- Moves a cutting torch up and down by 100 mm. A screw turns inside it; the tube itself must not turn.
- Datum: the tube's top end; heights run downward.
- Slider at the top: 12 thick, bore 24, with a cross screw M5 at mid-thickness.
- Torch arm at the bottom: 16 high, bore 24, held by M6 set screws and always facing the same way.
- Bronze nut: 18 x 16, with shallow spots for M4 set screws.
- Coupling on the screw: 16 across. At the top of the stroke its end is 12 below the datum and the screw's end 141 below.
- A plain bush, bore 25.01, guides the tube; at the top of the stroke its lower end is 124 below the datum.
- Load: 3 kg hung 76 off the axis; 320 N along it.
- Dross from below. 300 a year.

The top of the stroke sets the length. The bush ends at 124 mm and the 16 mm arm must stay below it, while the screw's end at 141 mm needs cover. At 146 mm the arm clears the bush by 6 mm, and the screw clears a sealing disc in the lower end by 3 mm.

The nut sits 18 to 34 mm down in an 18.03 mm seat, so the coupling can enter above it. Two M4 set screws through the wall hold it.

I saw the part from thick C45 tube and turn both ends. The outside is ground to 24.98 mm, which runs in the bush with 0.03 mm of play. The upper end is 24.04 mm, a press fit in the slider, with a cross hole for its screw. The lower end is 23.96 mm and slips into the arm. Both have shoulders to seat against. A flat 0.8 mm deep sets the arm's direction. The hung torch bends the tube with 2.2 N m, under 3 MPa, so guidance sets the diameter, not strength.

The model, in CadQuery:

```python
"""Push tube."""

import cadquery as cq

LEAD_IN = 0.4
SLIDER_T = 12
TUBE_D = 24.98
TUBE_BORE = 16
TUBE_L = 146
TUBE_END_D = 23.96
TUBE_PRESS_D = 24.04
TUBE_FLAT, TUBE_FLAT_W, TRIP_HOLE = 0.8, 10, 5.1  # they clock the arm on the tube, and the tube in the slider
NUT_SEAT = 18.03
NUT_L = 16
NUT_DEPTH = 34
CORE_PLUG_D = 18
CORE_PLUG_SEAT = 2
TORCH_ARM_T = 16

press = cq.Workplane("XY").circle(TUBE_PRESS_D / 2).extrude(-SLIDER_T)
middle = (
    cq.Workplane("XY", origin=(0, 0, -SLIDER_T))
    .circle(TUBE_D / 2)
    .extrude(-(TUBE_L - SLIDER_T - TORCH_ARM_T))
)
nut_pin = (
    cq.Workplane("XZ", origin=(0, 0, NUT_L / 2 - NUT_DEPTH))
    .circle(2)
    .extrude(TUBE_D, both=True)
)
trip_hole = (
    cq.Workplane("XZ", origin=(0, 0, -SLIDER_T / 2))
    .circle(TRIP_HOLE / 2)
    .extrude(-TUBE_D)
)
flat = (
    cq.Workplane("XY")
    .box(TUBE_D, TUBE_D, TUBE_FLAT_W, centered=(True, False, True))
    .translate((0, TUBE_END_D / 2 - TUBE_FLAT, TORCH_ARM_T / 2 - TUBE_L))
)

tube = (
    cq.Workplane("XY")
    .circle(TUBE_END_D / 2)
    .extrude(-TUBE_L)
    .union(press)
    .faces("<Z or >Z")
    .edges()
    .chamfer(LEAD_IN)
    .union(middle)
    .faces(">Z")
    .workplane()
    .hole(TUBE_BORE)
    .faces(">Z")
    .workplane()
    .cskHole(NUT_SEAT, NUT_SEAT + 2 * LEAD_IN, 90, NUT_DEPTH)
    .faces("<Z")
    .workplane()
    .cskHole(CORE_PLUG_D, CORE_PLUG_D + 2 * LEAD_IN, 90, CORE_PLUG_SEAT)
    .cut(nut_pin)
    .cut(trip_hole)
    .cut(flat)
)

result = tube
```
